- Visible face of a lock cylinder: it holds a sliding shutter in place and leads the key to the keyway, also when the key arrives slightly to the right.
- Datum: cylinder axis and the plug head's front face; mm.
- Plug head: 14.5 across, 3.25 thick. Its front edge is chamfered 0.4. Its rear edge has a notch at the top, 2 wide and 0.5 high. Its front has room for a hollow up to R4.7, 1.3 deep.
- Surrounding recess: 15.4 across at its mouth, narrowing to 15.2 at its floor, 0.7 behind the head.
- Key: blade 2×6.7, and a neck 2×9.4 that also enters.
- Shutter: 0.05 behind the head's face, closing x −1.65 to 1.15 and y −6.3 to 5.5.
- The cap must stay in line with the keyway without added parts.
- Water jets (IP65) and daily scratching by keys; 50,000 a year.

Keys scrape this face and water reaches it, so the cap is stainless steel 304. At 0.25 mm the sheet can be drawn and then rolled shut, and it adds only 0.5 mm to the head's diameter. The result, 15 mm, turns freely in its recess.

The rim is rolled 0.7 mm inward behind the head. At the top a tab of it, 1.9 mm wide, is folded in 0.45 mm further forward, into the notch, which keeps slot and keyway in line with no further part. With 0.05 mm of play at each side of the tab, the slot strays by less than 0.05 mm. A rim that filled the notch would be 0.75 mm thick, which 0.25 mm sheet cannot give. A dent pressed into the closed rim would stretch 2 mm of its edge to about 3 mm, and drawn 304 could tear. The tab is only bent, so it stays 0.25 mm thick, and it is open behind. It is cut to length when the rim is trimmed, with a gap of 1 mm at each side.

The slot is 2.4 mm wide, 0.2 mm clear of the key on each side. It runs 4.9 mm up and 6.2 mm down, so the 9.4 mm neck passes and the shutter still covers it. It is pierced after drawing, which would otherwise distort it.

To the right of the slot a shallow hollow runs out across it. It leads a key that lands there toward the opening. The hollow is part of a ball, centred 1.5 mm to the left of the slot's middle. Centred on the slot, it would slope only 7° beside it, where friction can hold the key until the hand nudges it left. Off centre, the hollow is 0.8 mm deep beside the slot and slopes 16°, more than the 11° that a friction coefficient of 0.2 can hold. Toward its rim it steepens to 29°, and it still reaches 2 mm to the right of the slot. The outer edge is rounded 0.6 mm for the draw.

The part in CadQuery (millimetres):

```python
"""Cap, seen from the front: X to the right, Y up, Z outward along the cylinder's axis.

The plug head's front face lies at Z = 10.25 (FACE_Z), not at 0.
"""

import math
import cadquery as cq

CAP_D, CAP_Z = 15, 10.5
CAP_EDGE = 0.6
CAP_T, CAP_LIP = 0.25, 0.7
SLOT_W, SLOT_UP, SLOT_DOWN, HOLLOW_R, HOLLOW_DEPTH = 2.4, 4.9, 6.2, 4.7, 1.2
HOLLOW_X = -1.5  # left of the slot's middle, so that a key slides in even from beside the slot
FACE_Z, HEAD_R, HEAD_Z = CAP_Z - CAP_T, CAP_D / 2 - CAP_T, 7
INDEX_W, INDEX_H = 2, 0.5  # notch in the plug's head, which keeps the cap's slot in line with the keyway
TAB_W, TAB_RISE, TAB_GAP = INDEX_W - 0.1, INDEX_H - 0.05, 1  # the rim's tab in that notch, and the gap at each side that frees it


def turned(profile):
    """The solid that (radius, z) points sweep about the cylinder's axis."""
    return cq.Workplane("XZ").polyline(profile).close().revolve(360, (0, 0, 0), (0, 1, 0))


def hollow(sink=0):
    """The cap's hollow, as a ball that runs out across the slot; sink moves it behind the sheet."""
    radius = (HOLLOW_R**2 + HOLLOW_DEPTH**2) / (2 * HOLLOW_DEPTH)
    ball = cq.Workplane("XZ", origin=(HOLLOW_X, 0, CAP_Z - HOLLOW_DEPTH + radius)).sphere(radius + sink)
    slope = cq.Plane(origin=(-SLOT_W / 2 + 0.2, 0, CAP_Z), xDir=(0, 1, 0), normal=(0.6, 0, 1))
    above = cq.Workplane(slope).workplane(offset=-sink).rect(4 * radius, 4 * radius).extrude(4 * radius)
    return ball.intersect(above)


def rim_top(width):
    """A block around the rim's edge at the notch, from the tab's front face backward."""
    return (
        cq.Workplane("XY", origin=(0, HEAD_R, HEAD_Z + TAB_RISE))
        .rect(width, 4 * CAP_LIP)
        .extrude(-2 * INDEX_H)
    )


def cap_form(sink, end):
    """The solid under the cap's outside, or with sink = CAP_T under its inside, down to end."""
    return (
        cq.Workplane("XY", origin=(0, 0, end))
        .circle(CAP_D / 2 - sink)
        .extrude(CAP_Z - sink - end)
        .faces(">Z")
        .edges()
        .fillet(CAP_EDGE - sink)
        .cut(hollow(sink))
    )


def cap_cup(end):
    slot = (
        cq.Workplane("XY", origin=(0, (SLOT_UP - SLOT_DOWN) / 2, CAP_Z))
        .rect(SLOT_W, SLOT_UP + SLOT_DOWN)
        .extrude(-2 * HOLLOW_DEPTH)
        .edges("|Z")
        .fillet(0.15)
    )
    return cap_form(0, end).cut(cap_form(CAP_T, end)).cut(slot)


lip = turned([(CAP_D / 2, HEAD_Z), (CAP_D / 2 - CAP_LIP, HEAD_Z), (CAP_D / 2 - CAP_LIP, HEAD_Z - CAP_T), (HEAD_R, HEAD_Z - CAP_T)])
tab = lip.translate((0, 0, TAB_RISE)).intersect(rim_top(TAB_W))

result = (
    cap_cup(HEAD_Z)
    .union(lip)  # rolled behind the plug's head
    .cut(rim_top(TAB_W + 2 * TAB_GAP))
    .union(tab)  # folded into its notch
)
```
